Above the top door of a dry cabinet, this member gives the magnetic gasket its upper sealing face and parts the dry chamber from the controller in front. It spans 556 mm between side walls with 12 mm lips; measured from the lower edge of the header box on its front, the roof starts 40 mm up and the gasket's sealing strip reaches 19.1 mm down. From the cabinet's centre line, a 7.5 mm harness passes at 20 mm left and a 6 mm sensor cable at 20 mm right, both 18 mm up, and two M3 nuts that hold the controller, 54 and 242 mm right and 22 mm up, sit 20 mm in front and must be reached from the chamber; 500 cabinets are built a year.

Two jobs meet here: a flat face for the gasket, and a wall that cables and a socket spanner can pass without leaving a leak. A tray in 1.2 mm DC01 does both, laser cut, folded, and powder coated after welding.

It is 62 mm high, 40 mm behind the header and 22 mm below it. After the 2.4 mm bend, 19.6 mm of that lower strip is flat, just more than the 19.1 mm the gasket uses. Rims 12 mm deep stiffen the edges and lap the lips of the side walls. Where the gasket crosses the joints at the tray's ends, weld fills the groove between the bends and is ground flush before coating. After coating, sealant fills the other seams and the 3 mm corner reliefs, which would otherwise leak.

The harness hole is 12 mm and the sensor cable's hole 10 mm, so that each takes a sealing grommet round its cable. Two 14 mm holes lie in line with the controller's nuts and let a socket for M3 through. Blind grommets close them afterwards. All four holes lie behind the header, clear of the gasket.

CAD program (CadQuery, mm):

```python
"""Lintel.

The origin is the middle of the front face, 9 mm above the header's lower edge;
x runs right, y down and z into the chamber.
"""

import cadquery as cq

BOTH = (-1, 1)
WIDTH = 600
HEIGHT = 1830
INNER_W = 556
SKIN = 1.2
HEADER_H = 60
CAP_H = 20
LIP = 12
JAMB = (WIDTH - INNER_W) / 2
LINTEL_H = HEADER_H - CAP_H + JAMB
LINTEL_Z = HEIGHT - CAP_H - LINTEL_H / 2
FASCIA_X = 148
PLATE_STUDS = [(s * 94, 8) for s in BOTH]
LEAD_Z = 1788
LEAD_PITCH = 40
GROMMET_D = 10
ACCESS_D = 14
HARNESS_HOLE = 12
CONTROLLER_Z = HEIGHT - HEADER_H / 2


def channel(w, depth, t, length, bend=1):
    """U section along X; bend is the inside radius in thicknesses."""
    on_floor = (True, True, False)
    inside = (
        cq.Workplane("XY")
        .box(length + 2, w - 2 * t, depth, centered=on_floor)
        .edges("|X and <Z")
        .fillet(bend * t)
        .translate((0, 0, t))
    )
    return (
        cq.Workplane("XY")
        .box(length, w, depth, centered=on_floor)
        .edges("|X and <Z")
        .fillet(bend * t + t)
        .cut(inside)
    )


def pan(w, h, depth, t, bend=1):
    """Tray on z = 0 with four walls and relieved corners."""
    relief = (2 * bend + 3) * t

    def walls(span, length):
        notches = cq.Workplane("XY").rarray(length, 1, 2, 1).box(relief, span, relief)
        return channel(span, depth, t, length - 2 * t - 0.4, bend).cut(notches)

    return walls(h, w).union(walls(w, h).rotate((0, 0, 0), (0, 0, 1), 90))


part = pan(INNER_W, LINTEL_H, LIP, SKIN)

for s, d in zip(BOTH, (HARNESS_HOLE, GROMMET_D)):
    part = part.cut(
        cq.Workplane("XY")
        .center(s * LEAD_PITCH / 2, LINTEL_Z - LEAD_Z)
        .circle(d / 2)
        .extrude(LIP, both=True)
    )

# a socket reaches the controller's nuts
part = part.cut(
    cq.Workplane("XY")
    .center(FASCIA_X, LINTEL_Z - CONTROLLER_Z)
    .pushPoints(PLATE_STUDS)
    .circle(ACCESS_D / 2)
    .extrude(LIP, both=True)
)

result = part
```
